Each pole of this contactor has two fixed contacts, which carry 250 A continuously from the cable clamp to a contact tip. Distances are in mm from the pole's centre, outward.
- Tip: 14 x 12, centred at 16. The moving carrier's column ends at 6.
- Arc runner: 16 wide, seated from 22.4.
- Housing: a flat seat 16.6 wide, widening to 20.6 from 35.2 outward, with an M5 thread at 41.
- Terminal block: pushed on from outside, with a collar from 47 to 55.5 whose opening narrows to 16.45 x 5.45.
- Box clamp: centred at 66, 20 long, 16.6 wide inside. It presses a bare cable on each face.

The clamp's screw is tightened to 12 N m, and a cable may pull outward with 427 N. Cabinet air reaches 40 °C. Make 180,000 a year.

At 250 A the losses decide the metal, so this is a flat bar of ETP copper, blanked from 5 mm strip. It is silver plated, which keeps the faces under the cables from oxidising.

The bar is 16 mm wide, 80 mm² or 3.1 A/mm². A 5.5 mm screw hole in that width would leave 52.5 mm² and 4.8 A/mm². So the bar widens to 20 mm round the hole, which keeps 14.5 x 5 = 72.5 mm² and 3.4 A/mm². The cable's pull adds only 427 / 72.5 = 6 MPa there. The hole is wider than the strip is thick, so it can be pierced.

The wide part ends at 46.5 mm, just short of the terminal block's collar, which has to slide over the bar. The outer end, at 76 mm, is level with the end of the clamp, so the cables are backed over its full 20 mm. The inner end, at 9.5 mm, leaves 0.5 mm beside the tip.

The part in CadQuery (millimetres):

```python
"""Fixed contact."""

import cadquery as cq

BAR_W, BAR_T, BAR_START, BAR_END = 16, 5, 9.5, 76
BAR_EYE = (20, 11)
BAR_SCREW_Y = 41
BAR_HOLE = 5.5


def mirrored(half):
    """A whole outline from its right half."""
    return half + [(-x, y) for x, y in reversed(half)]


EYE_START, EYE_END = BAR_SCREW_Y - BAR_EYE[1] / 2, BAR_SCREW_Y + BAR_EYE[1] / 2
BAR_OUTLINE = mirrored([(BAR_W / 2, BAR_START), (BAR_W / 2, EYE_START), (BAR_EYE[0] / 2, EYE_START + 3),
                        (BAR_EYE[0] / 2, EYE_END - 3), (BAR_W / 2, EYE_END), (BAR_W / 2, BAR_END)])

bar = (
    cq.Workplane("XY")
    .polyline(BAR_OUTLINE)
    .close()
    .extrude(BAR_T)
    .edges("|Z and (not (<Y or >Y))")
    .fillet(2.5)
    .edges("|Z and (<Y or >Y)")
    .fillet(1.5)
    .faces(">Z")
    .workplane(origin=(0, BAR_SCREW_Y, 0))
    .hole(BAR_HOLE)
)

result = bar
```
